A box beam above a cargo bed holds radios and a camera, and its roof has an opening 493 x 160 mm for reaching them. Design the cover; it also carries two aerial units. Take x from the vehicle's middle, positive to its left, and y rearward from the beam's middle. The opening runs from x = -383 to 110, and the flat roof from x = -402 to 446, 227 mm deep.

Ten M5 threads lie at y = -91 and 91, at x = -386, -320, -130, 70 and 134. Their flat heads stand 2 mm above the roof, beside a 3 mm foam gasket. A 240 g radio with a 25 mm neck sits at (-345, 7), a 70 g receiver with a 12 mm neck at (-372, 65), and a coax grommet for a 12 mm hole in 3 mm sheet at (-340, -66). The coax runs up to a whip aerial. Its bracket hangs over the cover, 40 mm above the roof, from x = -385 to -260 and from the beam's front back to y = -44; two M5 button screws hold it to the beam's front. The cover faces rain and sun. We make 200 a year.

The cover must press evenly on foam and still come off with a hex key. It is flat 3 mm aluminium 5052-H32, laser cut. The thickness suits the grommet and keeps the sheet stiff between screws up to 200 mm apart. It weighs about 1 kg; steel would put nearly 3 kg at the highest point.

It measures 548 x 225 mm, from x = -400 to 148. That laps the opening by 17 mm at one end, 38 mm at the other and 32 mm along both sides, and stays inside the roof's edges.

The screws pull it down onto the threads' heads, so the gasket is always squeezed from 3 to 2 mm, however hard they are tightened. The radio and the receiver sit in 25.4 and 12.4 mm holes and seal on their own rings. The whip's bracket bars a straight lift, so its two screws come out first, with the same hex key, and the whip stays on its coax. Radio and receiver then lift off with the cover, which opens the way to their cables.

The part in FreeCAD (millimetres):

```python
"""Roof hatch. The beam's middle lies at y = 261 here, and the hatch's underside at z = 0."""

import FreeCAD as App
import Part
from FreeCAD import Vector

CLEAR = {3: 3.4, 4: 4.5, 5: 5.5, 6: 6.6, 8: 9, 10: 11, 12: 13, 16: 16.4}
SKIN_T = 3
TUBE = 40
ARCH_Y = 261
ARCH_DEPTH = 222
POST_Y = (ARCH_DEPTH - TUBE) / 2
ROOF_SCREWS = (-386, -320, -130, 70, 134)
ROOF_HATCH = (-400, 148)
WHIP = (-340, 195)
GROMMET_HOLE = 12
RADIO = (-345, 268)
PUCK = (-372, 326)


def roof_screws():
    return [(x, ARCH_Y + y) for x in ROOF_SCREWS for y in (-POST_Y, POST_Y)]


def make_roof_hatch():
    depth = ARCH_DEPTH + 3
    hatch = Part.makeBox(ROOF_HATCH[1] - ROOF_HATCH[0], depth, SKIN_T,
                         Vector(ROOF_HATCH[0], ARCH_Y - depth / 2, 0))
    corners = [e for e in hatch.Edges if e.BoundBox.ZLength > SKIN_T / 2]
    hatch = hatch.makeFillet(3, corners)

    holes = [(spot, CLEAR[5]) for spot in roof_screws()]
    holes += [(RADIO, 25.4), (PUCK, 12.4), (WHIP, GROMMET_HOLE)]
    return hatch.cut([Part.makeCylinder(d / 2, SKIN_T + 2, Vector(x, y, -1))
                      for (x, y), d in holes])


result = make_roof_hatch()
Part.show(result)
```
